Two gas springs balance a sliding head. Each pushes against a fixed plate through an eye at its lower end, and this part is the pivot for that eye.

- Datum: the plate's face, with an M5 thread square to it.
- The eye is 10 mm thick with an 8.1 mm hole; its middle plane lies 36 mm from the face.
- The eye turns by about 1° as the head travels and must not bind.
- A washer of 15 mm outside diameter, under a screw head, can close the outer end.
- Worst load: 240 N across the pin, when someone leans on one side with the head at its bottom stop.
- Dry room. Twenty a year.

The eye sits well off the plate, so the pivot needs a broad foot and a slim end. It is turned from 303 stainless bar in one piece: 14 mm diameter for 30.6 mm, then a 7.9 mm journal 10.8 mm long. The shoulder and the end washer leave the eye 0.8 mm of side play. A 5.3 mm bore lets one long M5 screw clamp pin and washer to the plate.

The load tips the pin with 240 × 36 = 8.6 N m. Over the foot's 7 mm radius that asks 1.2 kN of the screw, well within an M5. At the journal's root the bending is 240 × 5.4 / 38.6 = 34 MPa. The screw's clamp also passes through the journal, whose section is only 27 mm². Fully tightened, an M5 pulls about 6.5 kN and would squeeze it with 240 MPa, about where annealed 303 yields. So the screw is tightened to 3 N m: that gives about 3 kN, still 2.4 times what the tipping asks, and 111 + 34 = 145 MPa at the root. Stainless needs no plating, which would change the fit. A 0.3 mm chamfer leads the eye on.

The model, in build123d:

```python
"""Foot pin."""

from build123d import *

BENCH_D = 560
FOOT_T = 12
FOOT_Y = BENCH_D / 2 + FOOT_T  # the plate's face, as y in the machine; the pin is drawn along z, with its foot on z = 0
SUPPORT_H = 31
ROD_Y = FOOT_Y + SUPPORT_H
STRUT_EYE_T = 10
STRUT_Y = ROD_Y + 5  # the eye's middle plane, as y in the machine
STRUT_PIN_D, STRUT_PIN_JOURNAL, STRUT_PIN_PLAY = 14, 7.9, 0.4
EDGE = 0.3


def turned(outline):
    """A body of revolution about z from (diameter, z)."""
    with BuildPart(mode=Mode.PRIVATE) as body:
        with BuildSketch(Plane.XZ):
            Polygon(*[(d / 2, z) for d, z in outline], align=None)
        revolve(axis=Axis.Z)
    return body.part


STRUT_PIN_BORE, STRUT_PIN_END = 5.3, STRUT_Y + STRUT_EYE_T / 2 + STRUT_PIN_PLAY


def strut_pin_outline(face):
    """For a pin that stands on the plate's face at this y."""
    length = STRUT_PIN_END - face
    seat = length - STRUT_EYE_T - 2 * STRUT_PIN_PLAY
    return [(STRUT_PIN_D, 0), (STRUT_PIN_D, seat), (STRUT_PIN_JOURNAL, seat), (STRUT_PIN_JOURNAL, length - EDGE), (STRUT_PIN_JOURNAL - 2 * EDGE, length)]


face = FOOT_Y

with BuildPart() as pin:
    add(turned([(0, 0), *strut_pin_outline(face), (0, STRUT_PIN_END - face)]))
    Hole(STRUT_PIN_BORE / 2)

result = pin.part
```
